- Holds the inner edge of a USB-C socket's circuit board and passes the plug's push into the case.
- Datum: midway between two case bosses, on the plane of their tops; z points along the screws toward the assembler, y up.
- Bosses: 4.4 mm across at x ±10.8, for 2.2 × 13 screws with 4.2 mm heads.
- Board: 14 mm wide, 1 mm thick. The middle of its end face is at y 0, z 0.4; from there it runs away from the assembler, leaning 20° toward +y, and lies on rails on its −y side.
- The plug pushes along the board with 20 N.
- A radio can covers x ±7.9 at z 3.8.
- A 4.4 mm pillar stands at x −17.1, y 8.4. A thin speaker lead must not rise between it and the left boss.
- 20,000 a year.

Most of the push lifts this part off its bosses: 20 cos 20° = 18.8 N. So it is a bar across both screws, moulded in ABS, 28.4 mm long, 6.8 mm wide and 3 mm thick.

A slot at 20° takes the board's edge. Its end is square to the board and in line with the screws, so the push hardly twists the bar. One flank keeps the board on its rails, and 0.15 mm of play with a flared mouth lets the bar drop on.

The moment is 9.4 × (10.8 − 3.5) = 69 N·mm. The 1.7 mm above the slot alone would carry it at about 21 MPa, half of what ABS bears.

Seats 0.7 mm deep fit over the bosses and locate the bar before the screws go in. A finger 2 mm wide and 1.5 mm thick reaches almost to the pillar and keeps the speaker's lead down.

CAD program (CadQuery, mm):

```python
"""Port clamp. Its slot takes the port board's front edge: the slot's end stops the plug's push squarely, and its flank holds the board on the rails.
It sits on the tops of two bosses, which lie at z = 0.7, in its seats; z = 0 is its underside, 0.7 below the brief's datum"""

from math import cos, radians, sin
import cadquery as cq

CENTRE_H = 23.5
TILT = 30  # degrees by which the screws' axis rises above level, toward the assembler
DRAFT = 1
FIT = 0.15  # play on each side of a part in its moulded seat
LEAD_IN = 0.3
CLEAR_D = 2.4
BOSS_D = 4.4
PILLAR_R, PILLAR_ANGLES = 17.3, (0, 172, 295)  # about the case's centre; the second is the left pillar
BOARD_T = 1
PORT_H, PORT_Y = 10, 18.5  # the middle of the socket's mouth
PORT_DROP = 10  # degrees by which the plug falls to the rear
USB_CENTRE = 1.68
PORT_BOARD_H = PORT_H + USB_CENTRE
PORT_BOARD_W = 14
PORT_BOARD_FRONT = 2
CLAMP_X, CLAMP_W, CLAMP_T = 10.8, 6.8, 3  # its screws stand in line with the board's front edge
SLOT_DEPTH, SPIGOT_L = 1.1, 0.7  # so deep it takes the board's edge, and the tops of its two bosses
FINGER_W = 2  # it shuts the gap to the left pillar, and keeps the speaker's lead down
HEAD = cq.Location((0, 0, CENTRE_H), (1, 0, 0), 90 - TILT)  # places what is built with z along the screws
DECK = cq.Location((0, PORT_Y, PORT_H), (1, 0, 0), -PORT_DROP) * cq.Location((0, -PORT_Y, -PORT_H))  # places what is built about the port
BOARD_EDGE = (HEAD.inverse * DECK * cq.Location((0, PORT_BOARD_FRONT, PORT_BOARD_H + BOARD_T / 2))).toTuple()[0]
CLAMP_Y = BOARD_EDGE[1]
CLAMP_SCREWS = [(side * CLAMP_X, CLAMP_Y) for side in (-1, 1)]


def polar(radius, angle):
    return radius * cos(radians(angle)), radius * sin(radians(angle))


slant = TILT - PORT_DROP
edge, up, along = cq.Vector(0, SLOT_DEPTH), cq.Vector(polar(1, slant)), cq.Vector(polar(1, slant - 90))
upper, lower = edge + up * (BOARD_T / 2), edge - up * (BOARD_T / 2 + FIT)
to_pillar = cq.Vector(polar(PILLAR_R, PILLAR_ANGLES[1])) - cq.Vector(CLAMP_SCREWS[0])

finger_l = to_pillar.Length - BOSS_D / 2 - 2 * FIT
finger = (
    cq.Workplane(cq.Plane(origin=(-CLAMP_X, 0, 0), xDir=to_pillar, normal=(0, 0, 1)))
    .placeSketch(cq.Sketch().push([(finger_l / 2, 0)]).rect(finger_l, FINGER_W).reset().vertices().fillet(0.5))
    .extrude(CLAMP_T / 2, taper=DRAFT)
)
slot = (
    cq.Workplane("YZ")
    .polyline([
        (lower.x, lower.y),
        (lower.x - 2 * LEAD_IN, -lower.y),
        (upper + along * CLAMP_T).toTuple()[:2],
        (upper.x, upper.y),
    ])
    .close()
    .extrude(PORT_BOARD_W / 2 + FIT, both=True)
)
seat_r = BOSS_D / 2 + 0.05
seat = (
    cq.Workplane("XZ")
    .polyline([(0, 0), (BOSS_D / 2 + LEAD_IN, 0), (seat_r, LEAD_IN), (seat_r, SPIGOT_L), (0, SPIGOT_L)])
    .close()
    .revolve(360, (0, 0, 0), (0, 1, 0))
)

clamp = (
    cq.Workplane("XY")
    .slot2D(2 * CLAMP_X + CLAMP_W, CLAMP_W)
    .extrude(CLAMP_T, taper=DRAFT)
    .union(finger)
    .cut(slot)
    .cut(seat.translate((-CLAMP_X, 0, 0)))
    .cut(seat.translate((CLAMP_X, 0, 0)))
)
screw_holes = (
    cq.Workplane("XY")
    .pushPoints([(-CLAMP_X, 0), (CLAMP_X, 0)])
    .circle(CLEAR_D / 2)
    .extrude(CLAMP_T + 1)
)

result = clamp.cut(screw_holes)
```
